On a car wash carriage, a small energy chain follows a sliding trolley, and its lower run needs something to lie in. The chain is 91 mm wide and 44 mm high. Its centre line runs 56 mm in front of the flat face of a 50 mm square steel tube, and its underside is 44 mm below the tube. Measured along the tube from the carriage's middle, the fixed end bracket is centred at 185 mm. It has four M4 threads in its underside, 83 mm apart across and 20 mm along. The lower run reaches out to about 780 mm. The tube has three M6 threads at mid-height of that face, at 230, 470 and 710 mm. Chain and hose weigh some 3 kg. Spray and foam reach this place and must drain. We need 200 a year.

The load is small, so this is a folded sheet: 3 mm 304, laser cut with all its holes and bent twice. Stainless steel needs no coating where the chain rubs.

The floor is 615 mm long, from 150 to 765 mm, so it holds the bracket and nearly all of the lower run. Between the walls there are 105 mm for the 91 mm chain, about 7 mm on each side. The front lip is 30 mm high and keeps the chain from wandering off. The rear wall rises to 84 mm and lies flat on the tube, where three M6 screws at 240 mm pitch hold it at the tube's mid-height.

Four 4.5 mm holes take the bracket's screws from below. Both ends are open, so water runs out.

The model, in build123d:

```python
"""Trough. x counts along the tube from the carriage's middle, y runs back to the tube's face at y = 165, and z = 0 is the trough's underside."""

from collections import namedtuple
from build123d import *

HIGH = (Align.CENTER, Align.CENTER, Align.MAX)
SIDES = (-1, 1)
CLEAR = {3: 3.4, 4: 4.5, 5: 5.5, 6: 6.6, 8: 9, 10: 11, 12: 13.5, 16: 18}  # clearance holes


def grid(dx, dy, x=0, y=0):
    """The four corners of a hole pattern."""
    return [(x + i * dx / 2, y + j * dy / 2) for i in SIDES for j in SIDES]


def row(first, pitch, count):
    return [first + k * pitch for k in range(count)]


def outline(points):
    """A face through corners (x, y), or (x, y, radius) where a corner is rounded."""
    with BuildSketch(mode=Mode.PRIVATE) as sketch:
        with BuildLine():
            Polyline(*[p[:2] for p in points], close=True)
        make_face()
        for x, y, radius in (p for p in points if len(p) > 2):
            fillet(sketch.vertices().sort_by_distance((x, y, 0))[0], radius)
    face = sketch.face()
    return face if face.normal_at().Z > 0 else -face


def strip(points, t):
    """The section of a bent sheet whose middle runs through points (x, y), or (x, y, inner radius) at a bend."""
    runs = [(Vector(b[:2]) - Vector(a[:2])).normalized() for a, b in zip(points, points[1:])]
    edges = {1: [], -1: []}
    for point, a, b in zip(points, runs[:1] + runs, runs + runs[-1:]):
        mitre = Vector(-a.Y - b.Y, a.X + b.X) / (1 + a.dot(b))
        for side, edge in edges.items():
            corner = Vector(point[:2]) + mitre * (side * t / 2)
            edge.append((corner.X, corner.Y, *(r + t * (side * a.cross(b).Z < 0) for r in point[2:])))
    return outline(edges[1] + edges[-1][::-1])


def holes(face, points, d, depth):
    """Cuts holes into a face of the piece that is being built."""
    with Locations(face), Locations(*points):
        Cylinder(d / 2, depth, align=HIGH, mode=Mode.SUBTRACT)


BODY_Z = 2650
BODY_H = 620
Chain = namedtuple("Chain", "w h band end screw r")
CROSS_CHAIN = Chain(91, 44, 8, 40, 4, 100)


def chain_screws(chain):
    """Under an end bracket, across and along."""
    return grid(chain.w - chain.band, chain.end / 2)


STRUT, STRUT_Y, STRUT_TOP = 50, 190, BODY_Z + BODY_H / 2
TROUGH_FROM, TROUGH_TO, TROUGH_T, TROUGH_Y, TROUGH_Z, TROUGH_LIP = 150, 765, 3, 109, 2863, 30
TROUGH_SCREWS, TROUGH_SCREW_Z, CROSS_ANCHOR_X = row(230, 240, 3), STRUT_TOP - STRUT / 2, 185
TROUGH_BACK, TROUGH_FRONT = STRUT_Y - (STRUT + TROUGH_T) / 2, TROUGH_Y - CROSS_CHAIN.w / 2 - 8
TROUGH = [(TROUGH_FRONT, TROUGH_LIP), (TROUGH_FRONT, TROUGH_T / 2, 3), (TROUGH_BACK, TROUGH_T / 2, 3), (TROUGH_BACK, TROUGH_SCREW_Z + 12 - TROUGH_Z)]

with BuildPart() as trough:
    extrude(Plane.YZ.offset(TROUGH_FROM) * strip(TROUGH, TROUGH_T), TROUGH_TO - TROUGH_FROM)
    holes(Plane.XY.offset(TROUGH_T), [(CROSS_ANCHOR_X + v, TROUGH_Y + u) for u, v in chain_screws(CROSS_CHAIN)], CLEAR[CROSS_CHAIN.screw], TROUGH_T)
    holes(Plane.XZ.offset(TROUGH_T / 2 - TROUGH_BACK), [(x, TROUGH_SCREW_Z - TROUGH_Z) for x in TROUGH_SCREWS], CLEAR[6], TROUGH_T)

result = trough.part
```
